Three phase pins carry a servo motor's current from a circuit board inside the housing to the lead's cores above it. A holder must fix the pins and shut the opening they pass through.

- Opening: a slot with round ends, 12.2 x 5.2 mm, in a housing wall that is flat outside, round inside and 1.8 mm thick at the opening's middle. Its long side runs across the motor.
- Pins: 1.2 mm diameter, 21 mm long, in a row at 3.5 mm pitch, ending 9.2 mm above the wall's outer face.
- The pins must lie against the board, whose position varies by up to 0.5 mm either way along the motor.
- Liquid resin is later poured in below and must not escape.
- Above the wall there is 13 mm of height, and 3.8 mm from the opening's centre to a gasket behind it.
- 125 V between pins, with bare solder joints at their tops; 13.3 A at peak.
- 100,000 a year.

The pins need a fixed pitch, insulation and a tight joint, so PBT-GF30 is moulded straight round them.

The neck that enters the opening measures 11.2 x 4.2 mm. That gives 0.5 mm of float each way, so the holder can slide until the pins touch the board, and is then sealed in place. The neck is 1.8 mm deep and ends level with the wall's inside at the middle.

A flange of 15 x 6.4 x 1.5 mm lies on the wall. Even when pushed fully to one side it still covers the opening, by 0.1 mm at the least, and it stops 0.1 mm short of the gasket. Once squeezed, the gasket spreads by about 0.25 mm and may then touch the flange, but it is soft and this does no harm. Sealant closes that narrow edge against the resin.

Between each two pins stands a barrier 1.1 mm thick, 3.6 mm wide and 5 mm high. It lengthens the shortest way over the surface from 2.3 to about 4 mm, and keeps solder that runs down a pin from reaching the next. The pins' tops stand 2.7 mm above it.

The model, in CadQuery:

```python
"""Terminal holder. Covers the frame's window against the potting resin and is moulded round the three phase pins, with a barrier between each two"""

import cadquery as cq

FRAME_W = 79.6
DRAFT = 1
STATOR_D = 76
PHASE_PITCH = 3.5
PHASE_PIN_D = 1.2
PHASE_PINS = {"V": PHASE_PITCH, "U": 0, "W": -PHASE_PITCH}
TERMINAL_L, TERMINAL_W, TERMINAL_T, BARRIER, BARRIER_H = 15, 6.4, 1.5, (1.1, 3.6), 5
TERMINAL_FLOAT = 0.5  # each way in the window, so that the pins can follow the board along the motor
WINDOW = (12.2, 5.2)  # way of the phase terminals through the frame

holder = (
    cq.Workplane("XY")
    .slot2D(TERMINAL_L, TERMINAL_W)
    .extrude(TERMINAL_T, taper=DRAFT)
    .faces("<Z")
    .workplane()
    .slot2D(*[size - 2 * TERMINAL_FLOAT for size in WINDOW])
    .extrude((FRAME_W - STATOR_D) / 2, taper=DRAFT)
    .faces("<Z")
    .edges()
    .chamfer(0.3)
    .faces(">Z")
    .workplane()
    .rarray(PHASE_PITCH, 1, 2, 1)
    .rect(*BARRIER)
    .extrude(BARRIER_H, taper=DRAFT / 2)
    .faces("<Z")
    .workplane()
    .rarray(PHASE_PITCH, 1, len(PHASE_PINS), 1)
    .hole(PHASE_PIN_D)
)

result = holder
```
